We need 800 a year of the inner segment of a robotic finger, between knuckle and middle joint.

- Datum: the knuckle axis; "up" is along the finger, "back" is away from the grip.
- Knuckle: a 3 mm pin through a fixed barrel 9 mm wide and 7.4 mm in radius. A slot from 4.5 to 6.3 mm off centre is free on each side. A fixed guard stands 11 mm back. The segment turns 86 degrees.
- Drive: two links between the slots push a 2.02 mm pin, 12 mm long with 0.2 mm chamfers, 6.1 mm back and 5.9 mm below the axis, with 315 N in all.
- Middle joint: a 3 mm pin, 2.5 mm back and 41.5 mm up, with a 4.2 mm head and end screw 13.8 mm apart. It carries 214 N. A fork 10.8 mm wide swings 86 degrees on it. A spring round it rests one leg on the inside of the segment's back, 7.3 mm back of the knuckle axis.
- A 2 mm link and a thin lead, reaching 2.4 mm off centre, run up the middle. The link pivots on fixed lugs of 2.2 mm radius, 3 mm back and 6 mm up.
- A soft pad is bonded to the front.
- Neighbouring fingers allow 18 mm of width.
- Dry indoor use.

The segment must join two hinges and a crank rigidly while leaving its middle open. I mill it from 6061 in one piece, so all the pin holes are reamed in the same body.

Two cheeks, each 1.6 mm thick, run in the slots beside the barrel. Their 4 mm holes take bronze bushes for the knuckle pin. A lobe on each cheek holds the drive pin, so no separate crank is needed. The pin ends 0.2 mm inside each cheek's outer face and is chamfered, so 1.2 mm of it bears in each. There 315 N on two cheeks gives 315 / (2 x 1.2 x 2.02) = 65 MPa of bearing pressure.

At the middle joint an 11 mm notch gives the fork 0.1 mm on each side. Flat 4.6 mm seats for the pin's head and screw leave ears 1.4 mm thick, which bear 214 / (2 x 1.4 x 3) = 25 MPa.

A channel 5.1 mm wide, open to the front, takes link and lead. The back stays closed over it. Two rails beside the channel locate the pad. The body is 15.6 mm wide.

CAD program (CadQuery, mm):

```python
"""Proximal."""

import math
import cadquery as cq

SIDES = (-1, 1)
LEAD_IN = 0.2
MAIN_PIN, LINK_PIN = 3, 2
PIN_SEAT = 4.6
BUSH_D = 4
STANDARD = 41.5
JOINT_Y = 2.5
FORK_HALF = 5.4
SIDE_PLAY = 0.1
LUG_R = 2.2
CHANNEL_HALF, NOTCH = 2.55, 10
RAIL_HALF = 4.2

length = STANDARD
rows = ((5, 7.8, -7.6, 8), (14, 7.8, -7.2, 9.2), (length - 12, 7.7, -5.6, 10), (length + 7, 7.6, -4.4, 10.2))
seam = ((-2, 8.1), (1.4, length / 2), (4.2, length - 11.5), (2.6, length - 8.2), (-5, length - 3.8))
root = ((-12, 6.6), (-2, 8.1), (12, 10.3))
core = (-3.2, 11, length - NOTCH)
floor, ear, grip = 7.3, 5, 13.8
skirt = ((5.2, 2.3), (11, -0.8))

BARREL_R = 7.4
CHEEK = (4.6, 6.2)
CHEEK_BACK, CHEEK_GAP_TOP = 5, 9.3
CRANK_R, CRANK_START = 8.5, -44


def turned(point, angle):
    c, s = math.cos(math.radians(angle)), math.sin(math.radians(angle))
    return (point[0] * c - point[1] * s, point[0] * s + point[1] * c)


def polar(radius, angle):
    return turned((radius, 0), angle)


def ream(d, x, y, z):
    """A bore along x from x to -x, with a lead-in at its start."""
    r = d / 2
    return (
        cq.Workplane("XY", origin=(x, y, z))
        .polyline([(0, 0), (0, r + LEAD_IN), (-LEAD_IN, r), (-2 * x, r), (-2 * x, 0)])
        .close()
        .revolve(360, (0, 0), (1, 0))
    )


def blend(rows, places, s):
    """The row at s, on curves that pass through the rows at their places and never overshoot."""
    k = min(max(sum(place <= s for place in places) - 1, 0), len(rows) - 2)

    def rate(i):
        return [(b - a) / (places[i + 1] - places[i]) for a, b in zip(rows[i], rows[i + 1])]

    def slope(i):
        return [2 * p * q / (p + q) if p * q > 0 else 0
                for p, q in zip(rate(max(i - 1, 0)), rate(min(i, len(rows) - 2)))]

    h = places[k + 1] - places[k]
    t = (s - places[k]) / h
    return [(1 + 2 * t) * (1 - t) ** 2 * a + t * (1 - t) ** 2 * h * p + t * t * (3 - 2 * t) * b + t * t * (t - 1) * h * q
            for a, b, p, q in zip(rows[k], rows[k + 1], slope(k), slope(k + 1))]


def full_round(angle, fullness):
    """A point of the unit superellipse."""
    c, s = polar(1, angle)
    radius = (abs(c) ** fullness + abs(s) ** fullness) ** (-1 / fullness)
    return c * radius, s * radius


def loop(points):
    edge = cq.Edge.makeSpline(points, periodic=True, parameters=[float(k) for k in range(len(points) + 1)])
    return cq.Wire.assembleEdges([edge])


def digit_skin(rows, fullness):
    """A segment's outer body."""
    heights = [row[0] for row in rows]
    sections = [blend(rows, heights, heights[0] + (heights[-1] - heights[0]) * k / 14) for k in range(15)]
    unit = [full_round(15 * k - 90, fullness) for k in range(24)]
    return cq.Solid.makeLoft([
        loop([cq.Vector(half * u, (front + back) / 2 + (back - front) / 2 * v, z) for u, v in unit])
        for z, half, front, back in sections
    ])


# The outer body of a proximal segment, metal and pad together.
y, z = JOINT_Y, length
(y0, z0), (y1, z1) = skirt
end = [(14, z + z1 - 0.6), (y + y1, z + z1 - 0.6), (y + y0, z + z0 - 1.2), (y, z),
       (y - ear + 0.1, z + 0.9), (y - ear - 1.2, z - 5), (-14, z - 6)]
side = cq.Workplane("YZ", origin=(-12, 0, 0))
profile = (
    side.polyline([(-14, root[0][1]), *root, *end]).close().extrude(24)
    .union(side.moveTo(y, z).circle(ear).extrude(24))
)
trunk = cq.Workplane(obj=digit_skin(rows, 3.2)).intersect(profile)

# All that lies in front of a pad's seam.
pad_side = (
    cq.Workplane("YZ", origin=(-12, 0, 0))
    .moveTo(*seam[0])
    .spline(list(seam[1:]), includeCurrent=True)
    .lineTo(-15, seam[-1][1])
    .lineTo(-15, 0)
    .lineTo(seam[0][0], 0)
    .close()
    .extrude(24)
)

face, core_z0, core_z1 = core
proximal_core = cq.Workplane("XY").box(
    2 * RAIL_HALF, floor - 1.5 - face, core_z1 + 2 - core_z0, centered=(True, False, False)
).translate((0, face, core_z0))

inner, outer = CHEEK
crank_pin = polar(CRANK_R, CRANK_START)
neck = [seam[0], polar(BARREL_R - 0.1, 135), (CHEEK_BACK, 0), (CHEEK_BACK, 12)]
lobe = [(0, 0), *(turned(p, CRANK_START) for p in ((5.1, -5.3), (CRANK_R + 1.5, -1.6), (CRANK_R + 1.5, 1.6), (5.1, 5.3)))]
side = cq.Workplane("YZ", origin=(-outer, 0, 0))
cheek = (
    side.circle(BARREL_R).extrude(2 * outer)
    .union(side.polyline(neck).close().extrude(2 * outer))
    .union(side.polyline(lobe).close().extrude(2 * outer))
    .union(side.moveTo(*crank_pin).circle(LUG_R).extrude(2 * outer))
)

cheek_gap = (
    cq.Workplane("XZ", origin=(0, 15, 0))
    .center(0, (CHEEK_GAP_TOP - 15) / 2)
    .rect(2 * inner, CHEEK_GAP_TOP + 15)
    .extrude(30)
    .edges("|Y")
    .fillet(2.1)
)
link_channel = (
    cq.Workplane("XZ", origin=(0, floor, 0))
    .center(0, length / 2)
    .slot2D(length, 2 * CHANNEL_HALF, 90)
    .extrude(floor + 15)
)
notch_top = min(floor, JOINT_Y + ear)
joint_notch = (
    cq.Workplane("XZ", origin=(0, notch_top, 0))
    .center(0, length + (15 - NOTCH) / 2)
    .rect(2 * (FORK_HALF + SIDE_PLAY), NOTCH + 15)
    .extrude(notch_top + 15)
    .edges("|Y")
    .fillet(3)
)

part = (
    trunk.cut(pad_side)
    .union(proximal_core)
    .union(cheek)
    .cut(cheek_gap)
    .cut(link_channel)
    .cut(joint_notch)
)

for s in SIDES:
    seat = cq.Workplane("YZ", origin=(s * (grip / 2 + 1), JOINT_Y, length)).circle(PIN_SEAT / 2).extrude(-s)
    part = part.cut(seat)

result = (
    part.cut(ream(MAIN_PIN, grip / 2, JOINT_Y, length))
    .cut(ream(BUSH_D, outer, 0, 0))
    .cut(ream(LINK_PIN, outer, *crank_pin))
)
```
